This rotating tube carries a robot's wrist and encloses its drive shafts. Datum: rear end face, distances forward; pairs are (left, up) from the tube's axis.

- Taper roller bearings, 90 bore, 23 wide, start at 0.5 and 115.
- A seal ring, 98 bore, lies from 138.5 to 153.
- A drive wheel meets the rear face: 54 mm spigot, eight M8 on a 68 circle, two 6 mm dowels 72 apart.
- A shaft up to 32 mm thick passes through; its 47 × 9 bearing starts at 496.
- The wrist meets the front face at 515: eight M8 at (±25, ±62) and (±80, ±48). Two 12 mm pins at ±(26.8, 24.1) end 10 deep in a plane at 505.
- A pipe clamp sits 105 to the right at 507, on two M5 24 apart.
- A two-pin gauge sets the axis's zero: one 6 mm pin enters the tube's side at 160, 22.5° up from the left, 8 deep.

Loads: 600 N at 329 and a 23 kg wrist at 194 ahead of the front face; 590 N m of twist. Spray outside. 300 a year.

Stiffness and sound bearing seats matter more here than strength. At the front bearing's shoulder the moment is 600 × 0.706 + 226 × 0.571 = 553 N m. On a 90 mm journal with a 68 mm hollow that is 11.5 MPa.

Ductile iron gives a stiff tube with journals that can be turned directly on it. It is sand-cast round one core, because the hollow is wider in the middle than at either end.

The outside swells to 132 mm ahead of the seal ring and tapers to 100 mm, with walls mostly 9 to 10 mm. At the rear the hollow narrows to 42 mm. That leaves iron for the M8 threads and still passes the 32 mm shaft. It narrows again in front to carry the shaft's bearing.

The front flange is 16 mm thick, with a 96 mm recess down to the pins' plane. One side is milled flat for the pipe clamp. Two M8 jacking threads push the wrist off its pins.

CAD program (build123d, mm):

```python
"""Forearm tube.

Z runs forward, X to the left and Y up. z counts from axis 3, the elbow, so the rear end face lies at z = 251.
Places that pass through TUBE_AT count from the wrist centre, with X forward, Y to the left and Z up.
"""

import math
from collections import namedtuple
from build123d import *

FOREARM_LENGTH = 960
PITCH = {3: 0.5, 4: 0.7, 5: 0.8, 6: 1, 8: 1.25, 10: 1.5, 12: 1.75, 16: 2}
CLEARANCE = {3: 3.4, 4: 4.5, 5: 5.5, 6: 6.6, 8: 9, 10: 11, 12: 13.5, 16: 18}
COUNTERBORE = {4: 8, 5: 10, 6: 11, 8: 15, 10: 18, 12: 20, 16: 34}
DRILL_POINT = 0.3  # of the diameter
TIGHT, K5 = 0.03, 0.01  # go onto a pressed shaft, and onto a bearing's journal
SEAT_GRIP = 0.01  # comes off a bearing's seat
BACKLASH = 0.02
MASTER_PIN, MASTER_DEPTH = 6, 8  # at an axis's zero, a two-pin gauge enters a hole in each of its links
CUT = Mode.SUBTRACT


def on_x(x=0, y=0, z=0):
    """Faces along X; its own axes are Y and Z."""
    return Plane((x, y, z), (0, 1, 0), (1, 0, 0)).location


SIDE = Plane.XZ.location  # faces against Y; its own axes are X and Z
HERE, OVER = Location(), Rot(180, 0, 0)


def up(z):
    return Pos(0, 0, z)


def down(z):
    return Pos(0, 0, z) * OVER


def polar(radius, angle, centre=(0, 0)):
    return centre[0] + radius * math.cos(math.radians(angle)), centre[1] + radius * math.sin(math.radians(angle))


def circle(diameter, count, first=0):
    return [polar(diameter / 2, first + k * 360 / count) for k in range(count)]


def corners(u, v):
    return [(u, v), (-u, v), (-u, -v), (u, -v)]


def rect(u0, u1, v0, v1, radius=0):
    return [(u0, v0, radius), (u1, v0, radius), (u1, v1, radius), (u0, v1, radius)]


def mirrored(half):
    """An outline that is symmetric about its first axis."""
    return half + [(p[0], -p[1], *p[2:]) for p in half[::-1] if p[1]]


def rounding(a, b, c, radius):
    """Start, middle and end of the arc in the corner b."""
    u, v = (a - b).normalized(), (c - b).normalized()
    half = math.acos(max(-1, min(1, u.dot(v)))) / 2
    leg = radius / math.tan(half)
    return [b + u * leg, b + (u + v).normalized() * (radius / math.sin(half) - radius), b + v * leg]


def outline(points):
    """A closed outline through (u, v) or (u, v, corner radius)."""
    at = [Vector(*p[:2]) for p in points]
    turns = [rounding(at[k - 1], at[k], at[(k + 1) % len(at)], p[2]) if p[2:] and p[2] else [at[k]] for k, p in enumerate(points)]
    edges = []
    for this, following in zip(turns, turns[1:] + turns[:1]):
        if len(this) == 3:
            edges.append(Edge.make_three_point_arc(*this))
        if (following[0] - this[-1]).length > 1e-6:
            edges.append(Edge.make_line(this[-1], following[0]))
    return Wire(edges)


def prism(points, z0, z1, at=HERE, mode=Mode.ADD):
    extrude(at * up(z0) * Face(outline(points)), amount=z1 - z0, dir=Plane(at).z_dir, mode=mode)


def section(profile):
    return SIDE * Face(outline([(p[0] / 2, *p[1:]) for p in profile]))


def turned(profile, at=HERE, mode=Mode.ADD):
    """Revolves (diameter, z) or (diameter, z, corner radius)."""
    revolve(at * section(profile), Axis(at), mode=mode)


Screws = namedtuple("Screws", "d length grip seats sink standard")
Dowels = namedtuple("Dowels", "d length seats")
HOLE_TABLE = []  # every hole of the pieces built so far, as on a drawing


def screws(d, length, grip, face, spots=((0, 0),), sink=0, standard="ISO4762"):
    """Heads bear on the face; grip is what they clamp, sink the depth of their counterbore."""
    return Screws(d, length, grip, [face * Pos(*s) for s in spots], sink, standard)


def dowels(d, length, face, spots):
    """Half of each pin lies on either side of the face."""
    return Dowels(d, length, [face * Pos(*s) for s in spots])


def drilled(mouths, shape, own, **sizes):
    mouths = [own.inverse() * m for m in mouths]
    tool = Solid.revolve(section([(d, -z) for d, z in shape]), 360, Axis.Z)
    add([m * tool for m in mouths], mode=CUT)
    HOLE_TABLE.extend({"at": tuple(m.position), "along": tuple(-Plane(m).z_dir), **sizes} for m in mouths)


def plain_holes(mouths, d, depth, own=HERE):
    drilled(mouths, [(0, 0), (d, 0), (d, depth), (0, depth + DRILL_POINT * d)], own, d=d, depth=depth)


def spot_faces(seats, d, depth, own=HERE):
    drilled([s * up(depth) for s in seats], [(0, 0), (d, 0), (d, depth), (0, depth)], own, d=d, depth=depth, flat=True)


def clearance_holes(s, own=HERE):
    d, depth = CLEARANCE[s.d], s.grip + 0.5
    if s.sink:
        spot_faces(s.seats, COUNTERBORE[s.d], s.sink, own)
    if s.standard == "ISO10642":
        head = round(2.24 * s.d, 1)
        drilled(s.seats, [(0, 0), (head, 0), (d, (head - d) / 2), (d, depth), (0, depth + DRILL_POINT * d)], own, d=d, depth=depth, countersink=head)
    else:
        plain_holes(s.seats, d, depth, own)


def thread_holes(mouths, d, thread, depth, own=HERE, pitch=None):
    pitch = pitch or PITCH[d]
    core = round(d - pitch + 0.01, 1)
    drilled(mouths, [(0, 0), (d, 0), (d, thread), (core, thread), (core, depth), (0, depth + DRILL_POINT * core)], own,
            d=core, depth=depth, tap=d, tap_depth=thread, pitch=pitch)


def thread_length(s):
    return math.ceil(s.length - s.grip + 1.5 * PITCH[s.d])


def tapped_holes(s, own=HERE, through=0):
    thread = through + 2 * PITCH[s.d] if through else thread_length(s)
    thread_holes([seat * up(-s.grip) for seat in s.seats], s.d, thread, thread + 2 * PITCH[s.d], own)


def reamed_holes(mouths, d, depth, own=HERE, lead=0):
    core = round(d) - 0.25
    mouth, sunk = ([(d + 2 * lead, 0), (d, lead)], {"countersink": d + 2 * lead}) if lead else ([(d, 0)], {})
    drilled(mouths, [(0, 0), *mouth, (d, depth), (core, depth), (0, depth + DRILL_POINT * core)], own, d=core, depth=depth, ream=d, **sunk)


def master_holes(*mouths):
    reamed_holes(mouths, MASTER_PIN, MASTER_DEPTH)


def dowel_depth(pins):
    return pins.length / 2 + 1


def dowel_holes(pins, above, own=HERE, depth=0):
    reamed_holes([s * OVER if above else s for s in pins.seats], pins.d, depth or dowel_depth(pins), own)


Gear = namedtuple("Gear", "module teeth shift backlash", defaults=[0, BACKLASH])


def centres(a, b):
    return a.module * (a.teeth + b.teeth) / 2


TUBE_FLANGE, TUBE_CIRCLE, TRUNK_EXIT = 6, 88, 130  # not used here; TUBE_FLANGE is set anew below
HOUSING_FRONT = 250
NOSE_TIP, ROLL_BEARING, ROLL_SEAL = 402, (90, 125, 23), (105, 130, 12)
FRONT_BEARING = NOSE_TIP - 1 - ROLL_SEAL[2] - ROLL_BEARING[2]
NOSE_BOSS_TURN = Rot(0, 0, 22.5)
FORK_BACK = -194  # from the wrist centre
TUBE_END, TUBE_FLANGE = FOREARM_LENGTH + FORK_BACK, 16
WRIST_OUTLINE = mirrored([(106, 0), (105.4, 40, 14), (70, 72, 14), (-70, 72, 14), (-105.4, 40, 14), (-106, 0)])
TUBE_AT = on_x(-FOREARM_LENGTH)  # the forearm's pieces count from axis 3
WRIST_SCREWS = screws(8, 30, TUBE_FLANGE, TUBE_AT * down(TUBE_END - TUBE_FLANGE), corners(25, 62) + corners(80, 48))
FORK_SIDE, JACKING_HOLES = 105, [(0, -63), (0, 63)]  # two screws in these push the wrist off its pins
FOREARM_CLAMP = Plane((FORK_BACK - TUBE_FLANGE / 2, -FORK_SIDE, 0), (0, 0, 1), (0, -1, 0)).location
CLAMP_FLAT = rect(-FORK_SIDE - 21, -FORK_SIDE, -55, 55)
ROLL_SCREWS = screws(8, 25, 12, TUBE_AT * down(HOUSING_FRONT - 11), circle(68, 8, 22.5), sink=9)
ROLL_DOWEL = dowels(6, 16, TUBE_AT * up(HOUSING_FRONT + 1), [(36, 0), (-36, 0)])
SHAFT_BEARING = (30, 47, 9)
SHAFT_REAR_SEAT, SHAFT_FRONT_SEAT = HOUSING_FRONT - 4, TUBE_END - 10 - SHAFT_BEARING[2]
ROLL_SPIGOT, SHAFT_SHOULDER = 54, SHAFT_REAR_SEAT + SHAFT_BEARING[2]  # the spigot centres the roll wheel on the tube
TUBE_SKIN = [(132, NOSE_TIP + 2), (132, NOSE_TIP + 10, 20), (124, 450, 200), (100, 700, 200), (100, 735, 20), (114, TUBE_END - TUBE_FLANGE + 1)]
TUBE_HOLLOW = [(42, 280), (68, 295), (68, 410), (104, 450), (82, 700), (82, 722), (42, 740)]
TRACK_SEAT, TRACK_START, TRACK_END = 98, FRONT_BEARING + ROLL_BEARING[2], NOSE_TIP + 2  # the seal runs on a hard stainless ring
TUBE_JOURNALS = [(88, HOUSING_FRONT + 1), (90 + K5, HOUSING_FRONT + 2), (90 + K5, TRACK_START), (TRACK_SEAT - 1, TRACK_START),
                 (TRACK_SEAT + 2 * TIGHT, TRACK_START + 1), (TRACK_SEAT + 2 * TIGHT, TRACK_END)]
TUBE_RECESS = [(ROLL_SPIGOT + 1, HOUSING_FRONT + 1), (ROLL_SPIGOT, HOUSING_FRONT + 1.5), (ROLL_SPIGOT, SHAFT_SHOULDER), (42, SHAFT_SHOULDER)]
TUBE_MOUTH = [(42, SHAFT_FRONT_SEAT), (SHAFT_BEARING[1] - SEAT_GRIP, SHAFT_FRONT_SEAT), (SHAFT_BEARING[1] - SEAT_GRIP, TUBE_END - 10.5), (48, TUBE_END - 10), (96, TUBE_END - 10), (96, TUBE_END)]
SHAFT_PINION, IDLER, SIDE_WHEEL = Gear(1.5, 18), Gear(1.5, 30), Gear(1.5, 36)
WRIST_FLOOR = TUBE_END + 36
PINION_Y = 70
FORK_FLOOR = WRIST_FLOOR - FOREARM_LENGTH
SIDES = (HERE, OVER)  # the two pins lie opposite each other about the tube's axis
_near, _far = centres(SHAFT_PINION, IDLER), centres(IDLER, SIDE_WHEEL)
IDLER_ANGLE = math.degrees(math.acos((_near ** 2 + PINION_Y ** 2 - _far ** 2) / (2 * _near * PINION_Y)))
IDLER_SPOT = polar(_near, IDLER_ANGLE)
IDLER_POSTS = [side * on_x(FORK_FLOOR, *IDLER_SPOT) * OVER for side in SIDES]
IDLER_PIN, IDLER_PIN_SUNK, IDLER_SPAN = (12, 80), 24, 46  # held in fork and forearm, which they also dowel together
CLAMP_HALF = 13


def clamp_screws(at, spacer=0):
    return screws(5, 35 + spacer, 2 * CLAMP_HALF + spacer, at * up(2 * CLAMP_HALF), [(-12, 0), (12, 0)])


with BuildPart() as tube:
    turned([(0, HOUSING_FRONT + 1), *TUBE_JOURNALS, *TUBE_SKIN, (0, TUBE_END - TUBE_FLANGE + 1)])
    prism(WRIST_OUTLINE, TUBE_END - TUBE_FLANGE, TUBE_END)
    turned([(0, HOUSING_FRONT + 1), *TUBE_RECESS, *TUBE_HOLLOW, *TUBE_MOUTH, (0, TUBE_END)], mode=CUT)
    clearance_holes(WRIST_SCREWS, TUBE_AT)
    tapped_holes(ROLL_SCREWS, TUBE_AT)
    reamed_holes([post * down(IDLER_SPAN) for post in IDLER_POSTS], IDLER_PIN[0] + TIGHT, IDLER_PIN[1] - IDLER_PIN_SUNK - IDLER_SPAN + 1, TUBE_AT, lead=0.8)
    thread_holes([Pos(*spot, TUBE_END) for spot in JACKING_HOLES], 8, TUBE_FLANGE + 3, TUBE_FLANGE + 5)
    prism(CLAMP_FLAT, TUBE_END - TUBE_FLANGE, TUBE_END, mode=CUT)
    tapped_holes(clamp_screws(FOREARM_CLAMP), TUBE_AT)
    master_holes(NOSE_BOSS_TURN * on_x(TUBE_SKIN[0][0] / 2, 0, NOSE_TIP + 9))
    dowel_holes(ROLL_DOWEL, True, TUBE_AT)

result = tube.part
```
